- A robot's sheet-steel hood has a service opening in its front slope, which rises at 20.6°. This part closes it.
- Datum: the slope's lower edge at the centreline; u to the side, v up the slope.
- Corners of the opening, same on both sides: (200, 62), (310, 130), (345, 130), (182, 672).
- Corners of the flat slope, which it mustn't overhang: (225, 0), (325, 64), (449, 64), (245, 743).
- The hood is 1.9 mm sheet and may be drilled anywhere outside the opening.
- Rain, spray from above and radiant heat. One person lifts it off for oil checks.
- 30 a year.

The slope is flat, so a flat lid laid over the opening does the job. It overlaps the edge by about 50 mm, which makes spray run past the gap and leaves room for screws, with their nuts in the hood.

Its outline follows the opening: corners at (215, 14), (328, 82), (410, 82) and (218, 732), rounded to 8 mm for the hands and the paint. All of it stays on the flat slope.

It is laser cut from the hood's own 1.9 mm DC01. At 0.445 m² the sheet weighs 6.6 kg, and with the cleat under it the lid comes to 6.9 kg, light enough for one person. Ten M6 screws in 6.6 mm holes, five to a side, hold it down. They sit in the overlap, with two pairs along the lower edge and three up the flanks.

A plain sheet wouldn't be safe to unscrew: to stay on the slope it needs a friction coefficient of tan 20.6° = 0.38, which wet paint can't be trusted to give, so it could slide down onto whoever takes out the last screw. So a steel cleat, 360 x 15 mm and 6.35 mm thick, is welded to the lid's underside across the centreline from v = 65 to 80. It catches on the opening's lower edge at v = 62, before the lid has slid more than 3 mm.

CAD program (build123d, mm):

```python
"""Hatch."""

import math
from build123d import *

SIDES = (1, -1)  # left, right
CUT = Mode.SUBTRACT
T2, T6 = 1.9, 6.35
CLEAR = {3: 3.2, 5: 5.5, 6: 6.6, 8: 9, 10: 11, 12: 13.5, 16: 19}


def symmetric(half):
    return half + [(-u, *rest) for u, *rest in reversed(half) if u]


HATCH = [(215, 14), (328, 82), (410, 82), (218, 732)]  # on the slope
HATCH_SCREWS = [(s * u, v) for s in SIDES for u, v in ((123, 38), (275, 76), (358, 176), (282, 435), (203, 700))]


def level(z):
    return Plane.XY.offset(z)


def rounded(corners, radius=0):
    """A polygon through (u, v) or (u, v, radius)."""
    points, runs = [Vector(c[0], c[1]) for c in corners], []
    for k, corner in enumerate(corners):
        r, p = corner[2] if len(corner) > 2 else radius, points[k]
        a, b = (points[k - 1] - p).normalized(), (points[(k + 1) % len(points)] - p).normalized()
        half = math.acos(a.dot(b)) / 2
        runs.append([p + a * (r / math.tan(half)), p + (a + b).normalized() * (r / math.sin(half) - r), p + b * (r / math.tan(half))] if r else [p])
    edges = []
    for before, run in zip(runs[-1:] + runs, runs):
        edges.append(Edge.make_line(before[-1], run[0]))
        if len(run) > 1:
            edges.append(Edge.make_three_point_arc(*run))
    return Face(Wire(edges))


def slab(plane, corners, thickness, radius=0, mode=Mode.ADD):
    """Extrudes an outline from a plane."""
    extrude(plane * rounded(corners, radius), amount=thickness, dir=plane.z_dir, mode=mode)


def holes(plane, centres, d, reach=25):
    with Locations(plane), Locations(*centres):
        Cylinder(d / 2, 2 * reach, mode=CUT)


outline = HATCH
screws = HATCH_SCREWS

with BuildPart() as lid:
    slab(level(0), symmetric(outline), T2, 8)
    holes(level(0), screws, CLEAR[6])
    slab(level(-T6), symmetric([(180, 65), (180, 80)]), T6, 3)  # welded cleat, catches on the opening's lower edge

result = lid.part
```
